Grippers bolt to the last turning part of a palletizing robot, which must offer ISO 9409-1-160-11-M12: 200 mm across, a 100 H7 recess 8 mm deep, and eleven M12 threads with one 12 H7 pin hole on a 160 mm circle. Measured up from that tool face, the reducer's output face lies at 40 mm, with a 124 mm hub, six M10 threads on a 76 mm circle, a slot for a 10 mm dowel at 52 mm radius and an M16 oil drain in its centre; the reducer's fixed case begins at 44 mm, and a 6 mm gauge pin comes in from the side at 35 mm. Anticlockwise from the slot, seen from above, the M10 threads stand at 40, 80, 160, 200, 280 and 320 degrees, and the gauge pin at 90. It carries 180 kg and up to 1,300 N m of torque in wet, dusty halls, and 400 are built a year.

The standard fixes the lower face and the reducer the upper one, so my choices are the body between them and how it is held. I turn it from C45, whose threads stand repeated gripper changes, and blacken it, because a thin finish leaves the fits true. Blackening alone hardly stops rust, so in wet halls the flange must be kept oiled, its recess and threads too at each gripper change.

The 200 mm disc is 24 mm thick, enough for M12 threads 15 mm deep. Above it the body narrows to 150 mm. Its rim rises 3 mm round the hub to centre the flange, and stays 1 mm short of the fixed case.

Six M10 screws go in from the tool side, their heads sunk to 22 mm above the face, so a gripper covers them. At their 38 mm radius, 1,300 N m is 34 kN, so a dowel at 52 mm takes what friction doesn't hold. A 32 mm hole through the middle reaches the drain plug. A reamed 6 mm hole in the side takes the gauge pin.

The part in build123d (millimetres):

```python
"""Tool flange."""

import math
from collections import namedtuple
from build123d import *

TOOL_Z = -247
DRAFT = 1.5
LEAD_IN = 0.8
PITCH = {3: 0.5, 4: 0.7, 5: 0.8, 6: 1, 8: 1.25, 10: 1.5, 12: 1.75, 16: 2, 24: 3}
CLEAR = {3: 3.4, 4: 4.5, 5: 5.5, 6: 6.6, 8: 9, 10: 11, 12: 13.5, 16: 17.5, 24: 25}
CORD, GROOVE_W, GROOVE_DEPTH = 3, 4, 2.3  # O-rings in faces
DOWEL_D, DOWEL_L = 10, 24
Reducer = namedtuple("Reducer", "hub plate disc length nose case flange flange_z bolts pin_circle pin pins throw crank journal cam gear gear_z hollow race groove_z cord")
HAND = Reducer(62, 20, 9, 58, 4, 77.5, 94.5, (18, 32), (86, 12, 8), 68, 2.5, 40, 1, 36, 7, 12, (1, 48, 24), (60, 70), 14, 72, 38, CORD)
HAND_Z = -207
HAND_ZERO_Z, HAND_GAUGE_D = -212, 6


def polar(r, angle):
    return r * math.cos(math.radians(angle)), r * math.sin(math.radians(angle))


def circle_of(r, count, start=0, about=(0, 0)):
    return [(about[0] + u, about[1] + v) for u, v in (polar(r, start + 360 * k / count) for k in range(count))]


def at_z(points, z):
    return [(x, y, z) for x, y in points]


def belt(wheels, inset=0):
    """The outline that a belt takes anticlockwise round circles (x, y, r); it passes inside those with a negative r."""
    wheels = [(Vector(x, y), r - inset) for x, y, r in wheels]
    ways = [math.degrees(math.atan2((b - a).Y, (b - a).X) - math.acos((r - s) / (b - a).length)) for (a, r), (b, s) in zip(wheels, wheels[1:] + wheels[:1])]
    edges = []
    for k, (centre, r) in enumerate(wheels):
        turn = (ways[k] - ways[k - 1]) % 360 - (360 if r < 0 else 0)
        arc = [centre + Vector(polar(r, ways[k - 1] + turn * share)) for share in (0, 0.5, 1)]
        following, s = wheels[(k + 1) % len(wheels)]
        edges += [Edge.make_three_point_arc(*arc), Edge.make_line(arc[2], following + Vector(polar(s, ways[k])))]
    return Face(Wire(edges))


def corners(points):
    """The circles that round the corners (x, y, r) of an anticlockwise polygon."""
    wheels = []
    for k, (x, y, r) in enumerate(points):
        back, on = ((Vector(p[:2]) - Vector(x, y)).normalized() for p in (points[k - 1], points[(k + 1) % len(points)]))
        centre = Vector(x, y) + (back + on).normalized() * (r / math.sin(math.acos(back.dot(on)) / 2))
        wheels.append((centre.X, centre.Y, math.copysign(r, on.cross(back).Z)))
    return wheels


def oblong(x0, x1, y0, y1, r):
    return corners([(x0, y0, r), (x1, y0, r), (x1, y1, r), (x0, y1, r)])


def plate(wheels, start, end, edge=0, draft=DRAFT, inset=0, along="Z"):
    """An outline extruded from start to end along an axis, with draft and a rounded far edge. Along Y it is drawn in X and Z, along X in Y and Z."""
    plane, way = {"X": (Plane.YZ, 1), "Y": (Plane.XZ, -1), "Z": (Plane.XY, 1)}[along]
    with BuildPart() as body:
        extrude(belt(wheels, inset), abs(end - start), dir=(0, 0, 1), taper=draft)
        if edge:
            fillet(body.faces().sort_by(Axis.Z)[-1].edges(), edge)
    solid = body.solid() if way * (end - start) > 0 else body.solid().mirror(Plane.XY)
    return plane.offset(way * start) * solid


def turned(profile):
    """A solid about Z through the points (r, z); a third number rounds that corner."""
    with BuildPart() as body:
        with BuildSketch(Plane.XZ) as section:
            with BuildLine():
                Polyline(*[p[:2] for p in profile], close=True)
            make_face()
            for p in profile:
                if len(p) == 3:
                    fillet(section.vertices().sort_by_distance((*p[:2], 0))[0], p[2])
        revolve(axis=Axis.Z)
    return body.solid()


def ring(inner, outer, z0, z1):
    return turned([(inner, z0), (outer, z0), (outer, z1), (inner, z1)])


WAYS = {"+X": (1, 0, 0), "-X": (-1, 0, 0), "+Y": (0, 1, 0), "-Y": (0, -1, 0), "+Z": (0, 0, 1), "-Z": (0, 0, -1)}


def facing(way, at=(0, 0, 0)):
    """The place whose Z points that way; its X stays X, or is Y."""
    return Plane(at, x_dir=(0, 1, 0) if "X" in way else (1, 0, 0), z_dir=WAYS[way]).location


Land = namedtuple("Land", "points d inner", defaults=[0])  # round flat face
Flat = namedtuple("Flat", "points length width depth r rim", defaults=[0, 11, 0])  # oblong flat face or pocket; rim: its width round a hollow
Bore = namedtuple("Bore", "points d depth cored fit lead", defaults=[0, True, True])  # cored: the hole that is there before; lead: a fit's lead-in
Paired = namedtuple("Paired", "points d depth span last")  # one of two bores that are finished in line, in one pass over their span, once the last is roughed
Funnel = namedtuple("Funnel", "points d depth")  # leads an O-ring into a bore
Spigot = namedtuple("Spigot", "points d depth outside")
Groove = namedtuple("Groove", "points d")  # for an O-ring; d is its middle
Recess = namedtuple("Recess", "points d depth width bore")  # for a circlip
Spotface = namedtuple("Spotface", "points d")
Drilled = namedtuple("Drilled", "points d depth")
Reamed = namedtuple("Reamed", "points d depth")
Tapped = namedtuple("Tapped", "points d depth pitch", defaults=[0])
HEADROOM = 16  # what a flat face clears above itself
POINT = math.tan(math.radians(20))  # of a 140 degree drill
FUNNEL_ANGLE = 20


def tap_drill(cut):
    """Diameter and depth of the hole under a thread."""
    pitch = cut.pitch or PITCH[cut.d]
    return round(cut.d - pitch, 2), cut.depth + 3 * pitch


def removed(cut):
    """The metal that one feature takes away."""
    if isinstance(cut, Flat):
        return plate(oblong(-cut.length / 2, cut.length / 2, -cut.width / 2, cut.width / 2, cut.r), -cut.depth, HEADROOM, draft=0)
    r = cut.d / 2
    if isinstance(cut, Land):
        return ring(cut.inner / 2, r, 0, HEADROOM)
    if isinstance(cut, Spotface):
        return ring(0, r, 0, HEADROOM)
    if isinstance(cut, Groove):
        return ring(r - GROOVE_W / 2, r + GROOVE_W / 2, -GROOVE_DEPTH, 0)
    if isinstance(cut, Recess):
        return ring(0, r, -cut.depth, cut.width - cut.depth)
    if isinstance(cut, Spigot):
        return turned([(r - LEAD_IN, 0), (r, -LEAD_IN), (r, -cut.depth), (cut.outside / 2, -cut.depth), (cut.outside / 2, 0)])
    if isinstance(cut, Funnel):
        return turned([(0, 0), (0, -cut.depth), (r, -cut.depth), (r + cut.depth * math.tan(math.radians(FUNNEL_ANGLE)), 0)])
    if isinstance(cut, (Bore, Paired)):
        mouth = [(r, -LEAD_IN), (r + LEAD_IN, 0)] if isinstance(cut, Paired) or cut.fit and cut.lead else [(r, 0)]
        return turned([(0, 0), (0, -cut.depth), (r, -cut.depth), *mouth])
    if isinstance(cut, Drilled):
        return turned([(0, 1), (0, -cut.depth - r * POINT), (r, -cut.depth), (r, 1)])
    d, deep = tap_drill(cut) if isinstance(cut, Tapped) else (cut.d - 0.3, cut.depth + 2)
    return turned([(0, 1), (0, -deep - d / 2 * POINT), (d / 2, -deep), (d / 2, -cut.depth), (r, -cut.depth), (r, 1)])


def machine(cuts):
    """Cuts the listed features out of the part that is being built."""
    tools = [(way, cut.points, removed(cut)) for way, features in cuts.items() for cut in features]
    add([facing(way, p) * tool for way, points, tool in tools for p in points], mode=Mode.SUBTRACT)


RELIEF_W, RELIEF_DEPTH = 3, 1.2  # behind a lock nut's thread
CHAMFER = (LEAD_IN, LEAD_IN)
Shaft = namedtuple("Shaft", "start steps nut cuts nose tail", defaults=[None, None, CHAMFER, CHAMFER])


def shaft_profile(shaft):
    """(r, z) along the outside, with a lead-in at both ends and at every step."""
    z, points = shaft.start, []
    radii = [0, *(d / 2 for d, _ in shaft.steps), 0]
    for before, r, after, (_, end) in zip(radii, radii[1:], radii[2:], shaft.steps):
        first, last = CHAMFER if before else shaft.nose, CHAMFER if after else shaft.tail
        points += [(r - first[0], z), (r, z + first[1])] if r > before else [(r, z)]
        points += [(r, end - last[1]), (r - last[0], end)] if r > after else [(r, end)]
        z = end
    return points


def relief(shaft):
    """Thread diameter, and the two ends of the groove behind the thread."""
    root, tip = shaft.nut
    return (shaft.steps[-1][0], root - RELIEF_W, root) if tip > root else (shaft.steps[0][0], root, root + RELIEF_W)


def stepped_shaft(shaft):
    with BuildPart() as piece:
        add(turned([(0, shaft.start), *shaft_profile(shaft), (0, shaft.steps[-1][1])]))
        if shaft.nut:
            d, z0, z1 = relief(shaft)
            add(ring(d / 2 - RELIEF_DEPTH, d, z0, z1), mode=Mode.SUBTRACT)
        if shaft.cuts:
            machine(shaft.cuts)
    return piece.part


Hollow = namedtuple("Hollow", "outside bores")
FLANGE_H, FLANGE_SEAT = HAND_Z - TOOL_Z, 22
FLANGE_BOLTS, FLANGE_DOWEL = [polar(38, post + a) for post in (60, 180, 300) for a in (-20, 20)], [(52, 0)]
TOOL_HOLES = circle_of(80, 12)
TOOL_FLANGE = Hollow(Shaft(0, [(200, 24), (150, FLANGE_H + 3)], None,
                           {"-Z": [Tapped(at_z(TOOL_HOLES[1:], 0), 12, 15), Reamed(at_z(TOOL_HOLES[:1], 0), 12, 14),
                                   Drilled(at_z(FLANGE_BOLTS, 8), CLEAR[10], 33), Spotface(at_z(FLANGE_BOLTS, FLANGE_SEAT), 18)],
                            "+Z": [Reamed(at_z(FLANGE_DOWEL, FLANGE_H), DOWEL_D, DOWEL_L / 2)]}),
                     [(100, 0, 8), (32, 8, FLANGE_H), (2 * HAND.hub, FLANGE_H, FLANGE_H + 3)])


def bored(piece):
    ends = (piece.outside.start, piece.outside.steps[-1][1])
    with BuildPart() as part:
        add(stepped_shaft(piece.outside))
        for d, z0, z1 in piece.bores:
            r = d / 2
            low = [(r + LEAD_IN, z0), (r, z0 + LEAD_IN)] if z0 in ends else [(r, z0)]
            high = [(r, z1 - LEAD_IN), (r + LEAD_IN, z1)] if z1 in ends else [(r, z1)]
            add(turned([(0, z0), *low, *high, (0, z1)]), mode=Mode.SUBTRACT)
    return part.part


FLANGE_ZERO = {"+Y": [Reamed([(0, TOOL_FLANGE.outside.steps[1][0] / 2, HAND_ZERO_Z - TOOL_Z)], HAND_GAUGE_D, 10)]}  # for the gauge pin

with BuildPart() as flange:
    add(bored(TOOL_FLANGE))
    machine(FLANGE_ZERO)

result = flange.part
```
